For the left tail panel of a survey drone we need the upper skin, 100 a year. Measured outboard from the fuselage's middle and along y, forward, the panel's root is at 49 with a chord from y −596 to −800; at 328 the chord runs from −688 to −822, and a rounded tip ends at 380. The upper face rises 10 mm above the chord plane at the root. A control surface fills the rear behind a hinge line from (62, −750) to (322, −787) and swings 25 degrees each way on a cloth strip, which is bonded under this skin for 8 mm ahead of the line. A foam core supports the skin, its top 1.4 mm below the outside line, and a lower skin closes the panel. Air loads reach 440 Pa, about 23 N on the panel.

The skin has to be smooth outside and light, for it sits far behind the centre of mass. It is vacuum-formed from ABS in a hollow mould, which makes the outer face true, to a wall of 0.8 mm. The core stands 1.4 mm under the outside, so 0.6 mm remains for paste that carries the skin. With that support 440 Pa asks little of so thin a sheet.

The face is only 10 mm high, so the sheet hardly thins as it is drawn, and tip and leading edge come out of the same mould.

Behind the hinge line the skin is cut away for the control surface. A strip 13 mm wide stays at the root and the whole tip stays outboard, so the surface's ends are shielded. The notch has 1.6 mm radii in its corners, where a thin skin would otherwise start to crack. Nothing else is cut through this side.

CAD program (CadQuery, mm):

```python
"""Left upper tail skin."""

import math
import cadquery as cq

BOND = 0.08  # half of the glue line between two shells
STATIONS = (0, 0.02, 0.052, 0.1, 0.167, 0.253, 0.36, 0.49, 0.64, 0.72, 0.81, 0.9, 1)
FOIL_STEPS = [0, 0.1, 0.2, 0.3, 0.4, 0.5, *(math.sqrt(s) for s in STATIONS[6:])]
TAIL_FOIL = (0, 1.28, 2.42, 3.38, 4.08, 4.46, 4.44, 4.02, 3.06, 2.38, 1.61, 0.85, 0)
TAIL_ROOT, TAIL_TIP = 49, 380
TAIL_PLAN = dict(
    root=(TAIL_ROOT, -596, -800), outer=(328, -688, -822),  # x, leading edge, trailing edge
    tip=[(339, -694, 0.98), (350, -704, 0.94), (359, -716, 0.86), (366, -730, 0.76), (372, -746, 0.6), (375.5, -760, 0.44), (378, -776, 0.28), (TAIL_TIP, -792, 0.1)],  # x, leading edge, share of the full thickness
    hinge=((62, -750), (322, -787)), wall=0.8)


def between(a, b, share):
    return a + (b - a) * share


def through(xs, values, x):
    """The value at x of a smooth curve through a table."""
    k = min(max(sum(v <= x for v in xs) - 1, 0), len(xs) - 2)

    def slope(i):
        j = min(max(i, 1), len(xs) - 2)
        before, after = ((values[n + 1] - values[n]) / (xs[n + 1] - xs[n]) for n in (j - 1, j))
        return before + (after - before) * (2 * xs[i] - xs[j - 1] - xs[j]) / (xs[j + 1] - xs[j - 1])

    step = xs[k + 1] - xs[k]
    t = (x - xs[k]) / step
    return (1 + 2 * t) * (1 - t) ** 2 * values[k] + t * t * (3 - 2 * t) * values[k + 1] + step * t * (1 - t) * ((1 - t) * slope(k) - t * slope(k + 1))


def foil(nose, tail, ordinates, share=1, wall=0, inset=0):
    """One face of an aerofoil as (y, height). With inset: the room behind a wall of that thickness."""
    start = nose - 0.5 * inset
    return [(between(start, tail, s), BOND + wall - inset + (nose - tail) * o * share / 100) for s, o in zip(STATIONS, ordinates)]


def panel_row(plan, x):
    """Leading edge, trailing edge, share of the full thickness."""
    (x0, nose0, tail0), (x1, nose1, tail1) = plan["root"], plan["outer"]
    along = (x - x0) / (x1 - x0)
    tail = between(tail0, tail1, along)
    if x <= x1:
        return between(nose0, nose1, along), tail, 1
    xs, noses, shares = zip((x1, nose1, 1), *plan["tip"])
    return through(xs, noses, x), tail, through(xs, shares, x)


def section(plan, x):
    """The closed outline of the skin at x."""
    nose, tail, share = panel_row(plan, x)
    outside = foil(nose, tail, TAIL_FOIL, share, plan["wall"])
    inside = foil(nose, tail, TAIL_FOIL, share, plan["wall"], plan["wall"])
    return (
        cq.Workplane("YZ", origin=(x, 0, 0))
        .spline(outside, parameters=FOIL_STEPS)
        .lineTo(*inside[-1])
        .spline(inside[::-1], parameters=[1 - u for u in FOIL_STEPS[::-1]])
        .lineTo(outside[0][0], inside[0][1])
        .close()
        .val()
    )


def skin(plan):
    """A straight loft from the root, and a curved one round the tip."""
    root, outer, first = plan["root"][0], plan["outer"][0], plan["tip"][0][0]
    stations = [outer, between(outer, first, 0.12), between(outer, first, 0.5), *(row[0] for row in plan["tip"])]
    straight = cq.Solid.makeLoft([section(plan, root), section(plan, outer)])
    tip = cq.Solid.makeLoft([section(plan, x) for x in stations])
    return cq.Workplane(obj=straight).union(cq.Workplane(obj=tip))


def notch(plan):
    """What a control surface takes from its panel."""
    (x0, y0), (x1, y1) = plan["hinge"]
    return (
        cq.Workplane("XY")
        .polyline([(x0, y0 - 100), (x1, y1 - 100), (x1, y1), (x0, y0)])
        .close()
        .extrude(40, both=True)
        .edges("|Z")
        .fillet(1.6)
    )


result = skin(TAIL_PLAN).cut(notch(TAIL_PLAN)).mirror("YZ")
```
